- Carries a take-out robot's carriage along 1,600 mm; 200 a year, indoors.
- Datum: x from the rails' left end, y from midway between them, z from their undersides.
- Rails: y ±41, 2,130 long, 23 wide, M6 from x 15 every 60, on 4 mm welded pads.
- Pedestal, below: M12 at x 140, 290, 440, 590, y ±30.5; at most 120 under the rails.
- Belt clamps, z −4: M5 at x 7, 37, 2,257 (y ±18) and 2,295 (y ±15).
- Rear fittings, y 62.5: M8 at x 124, 144, 1,996, 2,016, z −28, −80; M6 at x 260, 330, z −32, and x 910 to 1,880 every 194, z −54; M5 at x 840 and 795 to 1,923 every 188, z −78.
- End caps: M4 at x 7, 2,409: rear z −34, −74; below y 0.
- Load: 135 kg, 1.2 m beyond the pedestal, twisting with 530 N m.

Twist decides the section, so it is closed: a hot-finished hollow section of 125 × 100 mm with 12.5 mm wall, sawn to 2,420 mm. Its J of 12.5 × 10⁶ mm⁴ holds the twist to 530,000 × 1,200 / (80,000 × 12.5 × 10⁶) = 0.6 mrad. The same wall slit open would twist about 50 times as far.

The wall also serves as the nut for every fitting. An M12 screw gets 12.5 mm of thread, about one diameter, and the smaller ones more, so nothing has to be reached from inside.

The outer corners have 18.75 mm radius. The rails' outer edges lie 10 mm from the tube's sides, over that curve, which is why they stand on pads and not on the tube. S355 welds readily to those pads. The tube is straightened and drilled after welding, then painted with the seats masked. It weighs about 90 kg.

The part in FreeCAD (millimetres):

```python
"""Traverse beam. The brief's datum lies at x 20, y 62.5, z 97 here; the axes point the same way."""

import FreeCAD as App
import Part
from FreeCAD import Vector
import math

TRAVERSE_STROKE = 1600
OVERRUN = 5  # from a software limit to its bumper or shock absorber
RAIL_PITCH = 60
CLAMP_L = 40
CLAMP_SCREWS = ((-15, 15), (-18, 18))
LUG_X = 38
LUG_SCREWS = (-15, 15)
LENGTH, CAP_L = 2456, 18
BEAM_W, BEAM_H, BEAM_TOP = 125, 100, 93
BEAM_WALL = 12.5  # a stock wall of hot-finished hollow section, EN 10210
BEAM_R = 1.5 * BEAM_WALL
BEAM_MID, BEAM_BOTTOM = BEAM_TOP - BEAM_H / 2, BEAM_TOP - BEAM_H
CAP_SCREW = 9
CAP_SCREW_Z = (BEAM_MID - 20, BEAM_MID + 20)
PEDESTAL_HOLES = ((160, 310, 460, 610), (32, BEAM_W - 32))  # M12
TRAVERSE_RAIL = (20, 2130, 15)  # start, length, first hole
TRAVERSE_RAIL_Y = (21.5, BEAM_W - 21.5)
TRAVERSE_BELT_X, TRAVERSE_BELT_L = 2297, 2275  # tensioned at the far end, by a clamp just beyond the idlers' reach
DOG_X = (245, 335)
MOUNT_SCREWS = ((-26, 26), (-96, -76))
# x, z, travel, screws: a switch in the dog reads a cam on the beam over this travel
ZONES = ((270, 65, (-10, 100), 2), (310, 43, (600, TRAVERSE_STROKE + 10), 6))
TRAY_SCREWS = (range(815, 1965, 188), 19)
EARTH_X = 860
FRONT = Vector(0, -1, 0)
UP = Vector(0, 0, 1)
DOWN = Vector(0, 0, -1)


def grid(xs=0, ys=0, zs=0):
    """Every point of a rectangular pattern; a plain number stands for one row."""
    xs, ys, zs = (v if hasattr(v, "__iter__") else (v,) for v in (xs, ys, zs))
    return [Vector(x, y, z) for x in xs for y in ys for z in zs]


def taps(shape, size, spots, way, depth):
    """Tapped holes."""
    return shape.cut([Part.makeCylinder(size / 2, depth, spot, way) for spot in spots])


def rounded_bar(inset, r):
    """A bar along the beam, with its sides set in from the beam's and its long edges rounded."""
    x = CAP_L
    y0, y1 = inset, BEAM_W - inset
    z0, z1 = BEAM_BOTTOM + inset, BEAM_TOP - inset
    k = r * (1 - math.sqrt(0.5))
    edges = [
        Part.LineSegment(Vector(x, y0 + r, z0), Vector(x, y1 - r, z0)),
        Part.Arc(Vector(x, y1 - r, z0), Vector(x, y1 - k, z0 + k), Vector(x, y1, z0 + r)),
        Part.LineSegment(Vector(x, y1, z0 + r), Vector(x, y1, z1 - r)),
        Part.Arc(Vector(x, y1, z1 - r), Vector(x, y1 - k, z1 - k), Vector(x, y1 - r, z1)),
        Part.LineSegment(Vector(x, y1 - r, z1), Vector(x, y0 + r, z1)),
        Part.Arc(Vector(x, y0 + r, z1), Vector(x, y0 + k, z1 - k), Vector(x, y0, z1 - r)),
        Part.LineSegment(Vector(x, y0, z1 - r), Vector(x, y0, z0 + r)),
        Part.Arc(Vector(x, y0, z0 + r), Vector(x, y0 + k, z0 + k), Vector(x, y0 + r, z0)),
    ]
    wire = Part.Wire([edge.toShape() for edge in edges])
    return Part.Face(wire).extrude(Vector(LENGTH - 2 * CAP_L, 0, 0))


def rail_holes(rail):
    start, length, first = rail
    return range(start + first, start + length, RAIL_PITCH)


def belt_holes(x, length):
    """Where the anchor, the tension clamp and its lug are screwed to a belt's beam."""
    clamp_x = [x - length + CLAMP_L / 2 - dx for dx in CLAMP_SCREWS[0]] + [x - CLAMP_L / 2]
    clamps = grid(clamp_x, [BEAM_W / 2 + dy for dy in CLAMP_SCREWS[1]], BEAM_TOP)
    lug = grid(x - CLAMP_L / 2 + LUG_X, [BEAM_W / 2 + dy for dy in LUG_SCREWS], BEAM_TOP)
    return clamps + lug


# each absorber's x, and the way it points along the beam
ABSORBERS = ((DOG_X[0] - OVERRUN, 1), (DOG_X[1] + TRAVERSE_STROKE + OVERRUN, -1))
CAP_SCREW_X = (CAP_L + CAP_SCREW, LENGTH - CAP_L - CAP_SCREW)


def mount_screws(x, way):
    return grid([x + way * d for d in MOUNT_SCREWS[1]], BEAM_W, [BEAM_MID + d for d in MOUNT_SCREWS[0]])


def cam_screws(zone, y):
    x, z, travel, screws = zone
    first, last = x + travel[0] + 20, x + travel[1] - 20
    return grid([first + n * (last - first) / (screws - 1) for n in range(screws)], y, z)


def make_traverse_beam():
    beam = rounded_bar(0, BEAM_R).cut(rounded_bar(BEAM_WALL, BEAM_R - BEAM_WALL))
    beam = taps(beam, 6, grid(rail_holes(TRAVERSE_RAIL), TRAVERSE_RAIL_Y, BEAM_TOP), DOWN, BEAM_WALL)
    beam = taps(beam, 5, belt_holes(TRAVERSE_BELT_X, TRAVERSE_BELT_L), DOWN, BEAM_WALL)
    beam = taps(beam, 12, grid(*PEDESTAL_HOLES, BEAM_BOTTOM), UP, BEAM_WALL)
    beam = taps(beam, 8, [spot for x, way in ABSORBERS for spot in mount_screws(x, way)], FRONT, BEAM_WALL)
    beam = taps(beam, 6, [spot for zone in ZONES for spot in cam_screws(zone, BEAM_W)], FRONT, BEAM_WALL)
    beam = taps(beam, 5, grid((*TRAY_SCREWS[0], EARTH_X), BEAM_W, TRAY_SCREWS[1]), FRONT, BEAM_WALL)
    beam = taps(beam, 4, grid(CAP_SCREW_X, BEAM_W, CAP_SCREW_Z), FRONT, BEAM_WALL)
    beam = taps(beam, 4, grid(CAP_SCREW_X, BEAM_W / 2, BEAM_BOTTOM), UP, BEAM_WALL)
    return beam


result = make_traverse_beam()
Part.show(result)
```
